The panel fills a door frame whose opening is 209.75 mm wide and 358 mm high, and it should lie flush with the frame's front and show evenly spaced upright lines. All round the opening the frame has a groove 10 mm deep, from 4 to 9 mm behind the front face. The door hangs in a bathroom, so no open seam may let water in, and someone may lean on its free edge with 100 N, which the frame's small corner joints should not carry alone. Each cabinet has two, so 40,000 a year.

If the panel is glued in all round, it seals the seam and stiffens the frame against racking. That suits MDF, which moves little and alike in both directions; a solid wood panel would have to float.

The board is 9 mm thick, so its rear is level with the groove's rear wall and only the front needs cutting away to form the tongue. That tongue is 4.8 mm thick in the 5 mm groove and stops 0.5 mm short of its bottom, which leaves a pocket for surplus glue. The field is 0.1 mm smaller than the opening on each side; glue fills that line and paint closes over it.

Fourteen vee grooves, 2 mm wide and 1 mm deep at a pitch of 14.5 mm, make the upright lines. They are shallow enough to leave 8 mm of board and to take paint to the bottom. The panel is sawn, then routed.

The part in CadQuery (millimetres):

```python
"""Door panel. The grooved field fills the frame and lies flush with it; field and tongue are glued all round, which seals the door and keeps it square."""

import cadquery as cq

BODY_W = 600
SIDE_H = 422
SIDE_T = 15
INNER_X = BODY_W / 2 - SIDE_T
STILE_W, RAIL_W = 36, 30
GAP = 2
MID_GAP = 2.5  # between the doors; the paint on sides and doors takes 0.5 of it
DOOR_W, DOOR_H = INNER_X - GAP - MID_GAP / 2, SIDE_H - 2 * GAP
FIELD_W, FIELD_H = DOOR_W - 2 * STILE_W, DOOR_H - 2 * RAIL_W
GLUE_LINE = 0.1  # round the panel's field and the tenons; glue fills it and the paint closes over it
PANEL_T, TONGUE_T, TONGUE_L = 9, 4.8, 9.5
PANEL_W, PANEL_H = FIELD_W + 2 * TONGUE_L, FIELD_H + 2 * TONGUE_L
VEE_N, VEE_PITCH, VEE_W = 14, 14.5, 2
FROM_Y = (True, False, True)

vees = (
    cq.Workplane("XY")
    .rarray(VEE_PITCH, 1, VEE_N, 1)
    .polygon(4, VEE_W)
    .extrude(FIELD_H / 2, both=True)
)
tongue = cq.Workplane("XY", origin=(0, PANEL_T - TONGUE_T, 0)).box(
    PANEL_W, TONGUE_T, PANEL_H, centered=FROM_Y
)
panel = (
    cq.Workplane("XY")
    .box(FIELD_W - 2 * GLUE_LINE, PANEL_T, FIELD_H - 2 * GLUE_LINE, centered=FROM_Y)
    .cut(vees)
    .union(tongue)
)

result = panel
```
